At each end of a robot's upper arm, a 25 mm square steel tube lies in an open channel, and this part closes the channel and squeezes the tube onto its floor. From the channel's inner end, four M6 threads lie at 9 and 55 mm, 18 mm to each side of the middle. The land around them is 47 mm wide, ends at 62 mm, and stands 0.5 mm below the tube's upper face; a step rises at its inner end. The joint's peak moment of 301 N m tries to lever the tube out of the channel. The arm must come apart for repair with ordinary tools. With two per robot, 80 are needed a year.

The moment acts over the 46 mm between the screw rows: 301/0.046 = 6.5 kN, or 3.3 kN a screw. A flat plate does this, laser-cut and drilled, with no bending or milling.

It is 60 x 47 mm, which covers the land but stays 2 mm off the step, so it can only rest on the tube. The 0.5 mm gap below it means that the screws' force goes into the tube and not into the land.

Thickness follows from bending. At worst the tube bears in the middle, 18 mm from the screws. Each screw then bends 30 mm of plate: 3,300 x 18 / (30 x 8²/6) = 186 MPa at 8 mm. Tightening the screws can ask for more than the arm's load does, so the plate is 7075-T6, at about 500 MPa yield. Plain 6.6 mm holes take the screws.

CAD program (CadQuery, mm):

```python
"""Arm clamp."""

import cadquery as cq


def corners(dx, dy, x=0, y=0):
    """The four points dx and dy to each side of a centre."""
    return [(x + a * dx, y + b * dy) for a, b in ((1, 1), (-1, 1), (-1, -1), (1, -1))]


CLEAR = {3: 3.4, 4: 4.5, 5: 5.5, 6: 6.6, 8: 9}  # ISO 273 clearance holes
CLAMP_L = 62
CLAMP_W = 47
CLAMP_T = 8
CLAMP_SCREWS = corners(23, 18, 32)  # along the channel, and across it

result = (
    cq.Workplane("XY")
    .box(CLAMP_L - 2, CLAMP_W, CLAMP_T, centered=(False, True, False))
    .translate((2, 0, 0))
    .edges("|Z")
    .fillet(3)
    .cut(
        cq.Workplane("XY")
        .pushPoints(CLAMP_SCREWS)
        .circle(CLEAR[6] / 2)
        .extrude(CLAMP_T)
    )
)
```
